One right-hand chest wall a year is needed for a small fighting robot; it holds the shoulder servo and ties the chest's floor, top and back together. Measured back from the chest's middle and up from its underside, the servo's 41 × 20 mm case is centred at 0 and 55.5, with lug holes for M3 at ±24 back and ±5 from that height; floor and top are 6 mm edges at heights 0 to 6 and 68 to 74, with M2 threads at −16, 0 and 16 and a dowel hole at 8, and the back frame's edge lies at 28 to 34, with M2 threads at heights 8, 32.5 and 69.5. A knock pulls the servo outward with 60 N, a sideways fall pushes it inward with about 590 N against a rubber pad behind it, and a small cable socket must be tied on below the servo.

A wall held on three edges can be thin, so this one is acetal sheet milled down to 3 mm, 62 × 74 mm. It runs on over the back frame's edge, so the rear post is backed from top to bottom.

The servo's gear cover passes through a 41.4 × 20.4 window, and its lugs are screwed from inside into threads right through the wall. The post ahead of the window is only 7.3 mm wide and is the weak place in a sideways fall. With the pad sharing the push I expect it to yield at about 650 N, which is still to be tested.

Below the servo, eight windows of 17 × 6 take out weight. The bars between their rows are 3.5 mm high, and a cable tie passes round one to hold the socket.

The M2 heads are sunk 1.6 mm, which leaves 1.4 under them. Two pressed dowels set the wall's position on floor and top.

CAD program (FreeCAD, mm):

```python
"""Right torso side."""

import FreeCAD as App
import Part
from FreeCAD import Vector

PLATE, THIN = 6, 3  # acetal sheet, and the same thinned
LEAD_IN = 0.3
POCKET_R = 1.7
SEAT_PLAY = 0.2  # all round a servo case
CLEAR = {2: 2.2, 2.5: 2.7, 3: 3.2}
COUNTERBORE = {2: 4.4, 3: 6.2}
SUNK_THIN = 1.6  # depth of a shallow counterbore
DOWEL_SEAT = 1.97
STANDARD = {"length": 41, "width": 20, "nose": 10, "hole_pitch": 48, "hole_across": 10, "screw": 3}
CASE_R = 1.5
TORSO_D = 56
TORSO_H = 74
SHOULDER_DROP = 18.5  # from the torso's top to the shoulder axis
TORSO_SCREWS = (-16, 0, 16)
LATTICE_WINDOW, LATTICE_COLUMNS, LATTICE_FIRST, LATTICE_PITCH, LATTICE_ROWS = (17, 6), (-10.5, 10.5), 10, 9.5, 4
TORSO_DOWEL = 8
EDGE_SCREWS = (8, 32.5, 69.5)  # the sides run on over the back frame's edges, and are screwed to them at these heights


def middle(servo):
    return servo["length"] / 2 - servo["nose"]


def grid(x, y, dx, dy):
    return [(x + i * dx / 2, y + j * dy / 2) for i in (-1, 1) for j in (-1, 1)]


SIDE_HOLES = [(x, y) for x in TORSO_SCREWS for y in (PLATE / 2, TORSO_H - PLATE / 2)]
EDGE_HOLES = [((TORSO_D + PLATE) / 2, y) for y in EDGE_SCREWS]
SIDE_DOWELS = [(TORSO_DOWEL, y) for y in (PLATE / 2, TORSO_H - PLATE / 2)]


def bore(part, points, d, z0, z1):
    """Round holes from z0 up to z1."""
    return part.cut([Part.makeCylinder(d / 2, z1 - z0, Vector(x, y, z0)) for x, y in points])


def recess(part, points, w, h, r, z0, z1):
    """Windows or pockets with round corners, from z0 up to z1."""
    tools = []
    for x, y in points:
        box = Part.makeBox(w, h, z1 - z0, Vector(x - w / 2, y - h / 2, z0))
        upright = [e for e in box.Edges if abs(e.Vertexes[0].Z - e.Vertexes[-1].Z) > 1e-6]
        tools.append(box.makeFillet(r, upright))
    return part.cut(tools)


def sunk(part, points, d, thick, depth):
    """Holes for screws whose heads lie below the top face."""
    part = bore(part, points, CLEAR[d], 0, thick)
    return bore(part, points, COUNTERBORE[d], thick - depth, thick)


def case_seat(part, servo, x, y, thick):
    w, h = servo["length"] + 2 * SEAT_PLAY, servo["width"] + 2 * SEAT_PLAY
    part = recess(part, [(x, y)], w, h, CASE_R + SEAT_PLAY, 0, thick)
    mouth = []
    for e in part.Edges:
        c = e.CenterOfMass
        if abs(c.z) < 1e-4 and abs(c.x - x) < w / 2 + 0.1 and abs(c.y - y) < h / 2 + 0.1:
            mouth.append(e)
    return part.makeChamfer(LEAD_IN, mouth)


def servo_window(part, shaft_x, shaft_y, thick):
    """The gear cover passes through, and the lugs are screwed on from behind, into threads right through the plate."""
    x = shaft_x + middle(STANDARD)
    part = case_seat(part, STANDARD, x, shaft_y, thick)
    lug_holes = grid(x, shaft_y, STANDARD["hole_pitch"], STANDARD["hole_across"])
    return bore(part, lug_holes, STANDARD["screw"], 0, thick)


def make_torso_side():
    """The left one, x to the back and y up; it is mirrored at the end into the right one, whose x runs to the front. The post behind the servo lies on the back frame's edge from top to bottom."""
    part = Part.makeBox(TORSO_D + PLATE, TORSO_H, THIN, Vector(-TORSO_D / 2, 0, 0))
    # The lug threads have only the 3 mm wall, and strip at 670 N each. An outward pull presses the lugs on the wall;
    # a sideways fall loads the threads. It pushes on the shaft, 13.5 from the rear pair and 34.5 from the front pair,
    # so each rear thread takes 590 * 34.5 / 48 / 2 = about 210 N even without the pad.
    # A sideways fall pushes along the shoulder's axis: held on three edges and backed by the pad, the posts see 10 MPa for each 100 N, and yield at 650 N.
    part = servo_window(part, -middle(STANDARD), TORSO_H - SHOULDER_DROP, THIN)
    lattice = [(x, LATTICE_FIRST + k * LATTICE_PITCH) for x in LATTICE_COLUMNS for k in range(LATTICE_ROWS)]
    part = recess(part, lattice, *LATTICE_WINDOW, POCKET_R, 0, THIN)
    part = sunk(part, SIDE_HOLES + EDGE_HOLES, 2, THIN, SUNK_THIN)
    return bore(part, SIDE_DOWELS, DOWEL_SEAT, 0, THIN)


part = make_torso_side()

result = part.mirror(Vector(0, 0, 0), Vector(1, 0, 0))
Part.show(result)
```
